A robotic pool cleaner has a wide opening across its nose, closed by a smoked pane that gives the robot its face. Heights are from the pool floor, widths from the middle.
- The shell is 3 mm thick, with a creased, curved nose. A rebate 1.7 mm deep takes the pane: a trapezoid from height 100.4 to 144.7, with sides running from 61.6 out at the bottom to 82.3 at the top, before its corners are rounded to a radius of 13.2 at the bottom and 9.2 at the top. That leaves it 76.8 out at its widest. Its land is 2.7 mm wide.
- A clear lens is already in the rebate at the bottom middle: 50 wide at height 101, 41 wide at 119, top at 120.
- The chassis' rim, 140 high, stands about 3 mm behind the pane. Close that gap to 0.3 mm, or the pump draws unfiltered water through it.
- Goes in from the front by hand, without glue.
- Sun, chlorine, knocks.
- 30,000 a year.

The pane must be see-through, tough and springy enough to snap in, so it is injection moulded in smoked polycarbonate, of a UV-stabilised grade, since the sun turns the plain one yellow and brittle. It is 2 mm thick, follows the nose and stands 0.3 mm proud. A notch leaves the lens at least 0.2 mm.

Five tabs hold it, three at the top and two at the bottom. From the pane's back to the shell's back there are less than 2 mm, too short for a snap arm to bend. So each tab is 17 mm wide, with a slit 14 mm long under its barb, and the end becomes a bridge that bends between its two ends. Pushing the barb in by 0.5 mm strains it 12 × 0.5 × 1.3 / 14² = 4%, once. But the tabs stand level while the opening's edges slope, so the top barbs, 0.6 mm high, catch the shell by 0.46 mm in the middle and 0.38 mm beside it. At the bottom that height would catch only 0.28 mm, which is too little against knocks, so the two bottom barbs are 0.8 mm high and catch 0.48 mm. The barb leaves 0.15 mm behind the shell, so that it always drops in. Over each tab a pad 9 mm wide and 3 mm high stands 0.4 mm further out than the pane, and makes up for what the mould's slide takes from its back.

The outer two tabs at the top reach more than 1 mm over the chassis' rim, and at their full thickness they would touch it. So 0.3 mm is cut from their undersides where they stand over the rim, which leaves a gap of 0.3 mm.

A rib about 1.5 mm thick along the back, at height 138.7, reaches to 0.3 mm from the chassis' rim. Small flats at the upper corners, 76.1 mm out, keep the gate's mark clear of the rebate.

The model, in CadQuery:

```python
"""Window."""

import math
import cadquery as cq

SIDES = (-1, 1)
DRAFT = 0.6
WALL = 3
SEAM = 0.3  # between covers
BARB = 0.6
SNAP_GAP = 0.15  # behind a barb, so that it always drops in
FAR = 500
HULL = [
    (84, -62.5, (52, -62.2), (62, -62), (137, -44), 26),
    (105, -61.8, (61, -59.8), (73, -58.6), (137, -38), 24),
    (125, -60.8, (70, -57.2), (87, -54.5), (138, -33), 22),
    (148, -59.3, (79, -54), (102, -48.5), (139, -26), 22),
    (174, -56.7, (90, -49.6), (119, -38), (141, -15), 30),
    (197, -52.5, (101, -44), (128, -29), (140, -3.5), 42),
    (220, -46, (104, -40.5), (125, -28), (136, 2), 50),
    (255, -36, (99, -33), (117, -21), (129, 10), 58),
    (300, -24, (91, -22), (107, -11), (120, 18), 66),
]
SKIRT_Z, SIDE_X, SIDE_LEAN = 140, 159, 10
TAIL_Y, TAIL_LEAN, TAIL_CORNER = 332, 8, 52
WINDOW = [(0, 144.6, 900), (82, 143.4, 9), (61.5, 102, 13), (0, 100.4, 700)]
WINDOW_WALL, WINDOW_PROUD, WINDOW_LAP = 2, 0.3, 2.5
WINDOW_FLAT = 76.1  # on its upper corners, so that the gate's mark clears the rebate
NOSE_Y, WINDOW_RIB = (-90, -40), (138.7, 1.7)  # z of the rib that shuts the gap to the chassis' rim, and its thickness at y = -62.5, from where it tapers to the rear
WINDOW_TABS = [(-43, 1), (0, 1), (43, 1), (-35, -1), (35, -1)]  # x, and top or bottom edge
TAB_PAD = 9
TAB_W, TAB_T, TAB_SLIT, TAB_BARB = 17, 1.3, (14, 0.7), 4
LOW_BARB = 0.8  # height of the barbs at the bottom edge, which slopes more than the top one
LENS = [(0, 120.2, 150), (20.3, 119, 1.5), (25, 101, 1), (0, 100.6, 700)]
PARTING_Z = 91
TUB_FRONT = [(0, -55.5, 490), (89.5, -52, 132), (136.5, -31.6, 60), (151.9, -3.5, 63), (165, 55, 0)]  # its rim follows the inside of the nose
TUB_TAIL, TUB_REAR = 328, [(165, -58, 0), (135, -8, 30), (0, 0, 900)]


def tan(angle):
    return math.tan(math.radians(angle))


def whole(half):
    """An outline from its right half, which begins and ends on the middle."""
    return half + [(-p[0], *p[1:]) for p in half[-2:0:-1]]


def box(x0, x1, y0, y1, z0, z1):
    return cq.Workplane(origin=(x0, y0, z0)).box(x1 - x0, y1 - y0, z1 - z0, centered=False)


def outline(plane, points, inset=0):
    """The closed wire through corners (x, y, radius) on a workplane, moved inward by inset."""
    spots = [cq.Vector(p[0], p[1], 0) for p in points]
    sense = math.copysign(1, sum(a.cross(b).z for a, b in zip(spots, spots[1:] + spots[:1])))
    ends = []
    for k, spot in enumerate(spots):
        come, go = (spot - spots[k - 1]).normalized(), (spots[(k + 1) % len(spots)] - spot).normalized()
        turn = math.atan2(come.cross(go).z, come.dot(go)) * sense
        inward = cq.Vector(0, 0, sense).cross(come + go).normalized()
        spot = spot + inward * (inset / math.cos(turn / 2))
        radius = points[k][2]
        radius = radius and max(radius - inset * math.copysign(1, turn), 0.3)
        reach = radius * abs(math.tan(turn / 2))
        middle = spot + inward * math.copysign(radius * (1 / math.cos(turn / 2) - 1), turn)
        end = (spot - come * reach, middle, spot + go * reach) if radius else (spot,)
        ends.append([(p.x, p.y) for p in end])
    sketch = plane.moveTo(*ends[0][-1])
    for end in ends[1:] + ends[:1]:
        sketch = sketch.lineTo(*end[0])
        if len(end) > 1:
            sketch = sketch.threePointArc(end[1], end[2])
    return sketch.close()


def along(points, y0, y1, inset=0):
    """A front profile (x, z) extruded from y0 to y1."""
    return outline(cq.Workplane("XZ", origin=(0, y0, 0)), points, inset).extrude(y0 - y1)


def pane_tab(length, high):
    """A pane's snap tab. It rises along Z behind y = 0, and its barb stands out toward +Y at that length. It is too short to bend, so a slit makes a springy bridge of its end."""
    barb = (
        cq.Workplane("YZ")
        .polyline([(-0.5, length), (high, length), (high, length + 0.5), (-0.5, length + 2.6)])
        .close()
        .extrude(TAB_BARB / 2, both=True)
    )
    return cq.Workplane(origin=(0, -TAB_T / 2, -0.5)).rect(TAB_W, TAB_T).extrude(length + 3.3, taper=DRAFT).union(barb)


def barb_room(length, reach=6):
    """That slit, and the flat under the barb, along which the mould's slide draws out."""
    width, high = TAB_SLIT
    slit = box(-width / 2, width / 2, -TAB_T - 0.3, reach, length - high, length)
    return slit.union(box(-TAB_BARB / 2, TAB_BARB / 2, -0.1, reach, 0.5, length))


def faired(rows, count=16):
    """Rows at even steps of their first number, on natural cubic splines through the given rows."""
    stations = [row[0] for row in rows]
    steps = [b - a for a, b in zip(stations, stations[1:])]

    def fair(column):
        if isinstance(column[0], (tuple, list)):
            return list(zip(*map(fair, zip(*column))))
        rates, bends = [(b - a) / h for a, b, h in zip(column, column[1:], steps)], [0] * len(rows)
        for k in [*range(1, len(steps))] * 30:
            bends[k] = (3 * (rates[k] - rates[k - 1]) - (steps[k - 1] * bends[k - 1] + steps[k] * bends[k + 1]) / 2) / (steps[k - 1] + steps[k])
        values = []
        for i in range(count):
            station = stations[0] + sum(steps) * i / (count - 1)
            k = min(sum(s <= station for s in stations), len(steps)) - 1
            t = (station - stations[k]) / steps[k]
            values.append(column[k] + t * steps[k] * rates[k] - t * (1 - t) * steps[k] ** 2 * ((2 - t) * bends[k] + (1 + t) * bends[k + 1]) / 6)
        return values

    return fair(rows)


def first_hit(solid, start, way):
    """Where a line from start first meets the solid."""
    start, way = cq.Vector(*start), cq.Vector(*way)
    inside = cq.Edge.makeLine(start, start + way * (2 * FAR)).intersect(solid)
    return min((v.Center() for v in inside.Vertices()), key=lambda p: (p - start).dot(way))


def side_x(z):
    return SIDE_X - (z - SKIRT_Z) * tan(SIDE_LEAN)


def walls(inset=0):
    """The body's sides, with the creased nose."""
    sections = []
    for z, nose, inner, outer, cheek, flat in faired(HULL):
        x, tail = side_x(z), TAIL_Y - (z - SKIRT_Z) * tan(TAIL_LEAN)
        half = [(0, nose), inner, outer, cheek, (x, flat), (x, tail - TAIL_CORNER), (x - 11, tail - 17), (x - 48, tail - 4), (0, tail)]
        ways = [(1, 0), *((b[0] - a[0], b[1] - a[1]) for a, b in zip(half, half[2:5])), (0, 1), (0, 1), (-1, 1), (-8, 1), (-1, 0)]
        right = [cq.Vector(*p, z) + cq.Vector(-way[1], way[0], 0).normalized() * inset for p, way in zip(half, ways)]
        left = [cq.Vector(-p.x, p.y, z) for p in right]
        edges = [cq.Edge.makeThreePointArc(left[1], right[0], right[1])]
        for p in (right, left):
            start = (p[3] - p[2]).normalized() + (p[2] - p[1]).normalized() * 0.8
            ways = [start.normalized() * (2 * (p[3] - p[2]).Length), cq.Vector(0, 2 * (p[4] - p[3]).Length, 0)]
            edges += [
                cq.Edge.makeLine(p[1], p[2]),
                cq.Edge.makeSpline(p[2:5], tangents=ways, parameters=[0, 0.5, 1], scale=False),
                cq.Edge.makeLine(p[4], p[5]),
            ]
        edges.append(
            cq.Edge.makeSpline(
                right[5:] + left[7:4:-1],
                tangents=[cq.Vector(0, 1, 0), cq.Vector(0, -1, 0)],
                parameters=[0, 38, 78, 176, 274, 314, 352],
                scale=False,
            )
        )
        sections.append(cq.Wire.assembleEdges(edges))
    return cq.Solid.makeLoft(sections)


def nose_y(body, x, z):
    return first_hit(body, (x, -200, z), (0, 1, 0)).y


def window_edge(x, way):
    """The height of the window's opening at x, at its top (1) or bottom (-1) edge."""
    return first_hit(along(whole(WINDOW), -1, 1, WINDOW_LAP).val(), (x, 0, way * FAR), (0, 0, -way)).z


def window_tabs():
    """The place of each snap tab, its length from there to the back of the shell, and the height of its barb."""
    front, rear = walls(0.9), walls(WALL)
    tabs = []
    for x, way in WINDOW_TABS:
        z = min((window_edge(x + k * TAB_W / 2, way) for k in SIDES), key=lambda edge: edge * way) - way * 0.1
        root = nose_y(front, x, z)
        back = max(nose_y(rear, x + k * TAB_BARB / 2, z + way * 0.7) for k in SIDES)
        place = cq.Location(cq.Plane(origin=(x, root, z), xDir=(-way, 0, 0), normal=(0, 1, 0)))
        tabs.append((place, back - root + SNAP_GAP, BARB if way > 0 else LOW_BARB))
    return tabs


def placed(part, place):
    return cq.Workplane(obj=part.val().moved(place))


def tub_lean(z):
    """How far the tub's face stands back from its widest line."""
    return abs(z - PARTING_Z) * tan(DRAFT)


tabs = window_tabs()
inner_body = walls(0.3)

window = (
    along(whole(WINDOW), *NOSE_Y)
    .intersect(walls(-WINDOW_PROUD))
    .cut(walls(WINDOW_WALL - WINDOW_PROUD))
    .intersect(box(-WINDOW_FLAT, WINDOW_FLAT, -FAR, FAR, 0, FAR))
)
notch = [*LENS[:2], (LENS[2][0] + 1.7, LENS[2][1] - 5, 1), (0, LENS[3][1] - 5.4, LENS[3][2])]
window = window.cut(along(whole(notch), *NOSE_Y, -0.2))
for place, length, high in tabs:
    window = window.union(placed(pane_tab(length, high), place).intersect(inner_body))

rib_z, rib_t = WINDOW_RIB
rib_y0, rib_y1 = HULL[0][1], NOSE_Y[1]
rib_end = rib_t / 2 - (rib_y1 - rib_y0) * tan(1)
rib = (
    cq.Workplane("YZ")
    .polyline([(rib_y0, rib_z - rib_t / 2), (rib_y1, rib_z - rib_end), (rib_y1, rib_z + rib_end), (rib_y0, rib_z + rib_t / 2)])
    .close()
    .extrude(FAR / 2, both=True)
    .intersect(along(whole(WINDOW), *NOSE_Y, WINDOW_LAP + 0.2))
    .intersect(inner_body)
)
window = window.union(rib)

# room for the chassis' rim, behind the rib and under the outer two top tabs
tub_plan = whole(TUB_FRONT + [(x, TUB_TAIL + y, r) for x, y, r in TUB_REAR])
tub = outline(cq.Workplane(origin=(0, 0, SKIRT_Z + SEAM)), tub_plan, tub_lean(SKIRT_Z) - SEAM).extrude(PARTING_Z - SKIRT_Z - SEAM)
window = window.cut(tub)

pad_body = walls(-WINDOW_PROUD - 0.4)
for place, length, high in tabs:
    window = window.union(placed(box(-TAB_PAD / 2, TAB_PAD / 2, -1, 2, -4, 0), place).intersect(pad_body))
for place, length, high in tabs:
    window = window.cut(placed(barb_room(length), place))

result = window
```
